- Sits at each end of a servo motor's magnet rotor and gives metal to remove when the rotor is balanced.
- Pressed on a steel shaft seat of 25.032 mm, against the end of the steel core. The front ring also meets a 28 mm shaft collar; nothing else holds the rear one.
- The magnets' ends lie beside it, from 24.5 to 28 mm from the shaft axis. It must not lead their field from pole to pole, and should stop them from creeping out endways.
- Fixed parts near it: a bore of 58 mm round the rotor, and a bearing hub 7 mm in front of the core's end.
- 3,000 rpm, up to about 120 °C, starting from -20 °C.
- 20,000 a year.

Steel would short the magnets' field at their ends, so the ring is aluminium, 6061-T6, which also drills easily for balancing. It is a plain round piece, turned and parted off the bar.

The outside is 54 mm. That covers the magnets' ends up to 27 mm radius and leaves 2 mm to the fixed bore. At 5 mm thick it keeps 2 mm from the bearing hub and has enough depth for balancing holes.

The fit has to allow for heat. Aluminium outgrows the steel shaft by about 0.0003 mm per kelvin on this diameter, or 0.03 mm over a 100 K rise. I therefore bore it to 24.967 mm, which gives 0.065 mm of interference cold and leaves about half of it when hot. Both ends of the bore have a 0.5 mm lead-in, so the ring can go on either way round.

CAD program (OpenSCAD, mm):

```openscad
// Balance ring.

$fn = 192;

LEAD_IN = 0.5;
CORE_BORE = 25;
CORE_PRESS = 0.032;
RING_PRESS = 0.065;
RING_D = 54;
RING_T = 5;
eps = 0.01;

CORE_SEAT = CORE_BORE + CORE_PRESS;
RING_BORE = CORE_SEAT - RING_PRESS;  // aluminium needs more interference to stay tight when hot

module press_bore(bore, length) {
    r = bore / 2;
    rotate_extrude()
        polygon([
            [0, -eps],
            [r + LEAD_IN, -eps],
            [r + LEAD_IN, 0],
            [r, LEAD_IN],
            [r, length - LEAD_IN],
            [r + LEAD_IN, length],
            [r + LEAD_IN, length + eps],
            [0, length + eps]
        ]);
}

module ring() {
    difference() {
        cylinder(d = RING_D, h = RING_T);
        press_bore(RING_BORE, RING_T);
    }
}

ring();
```
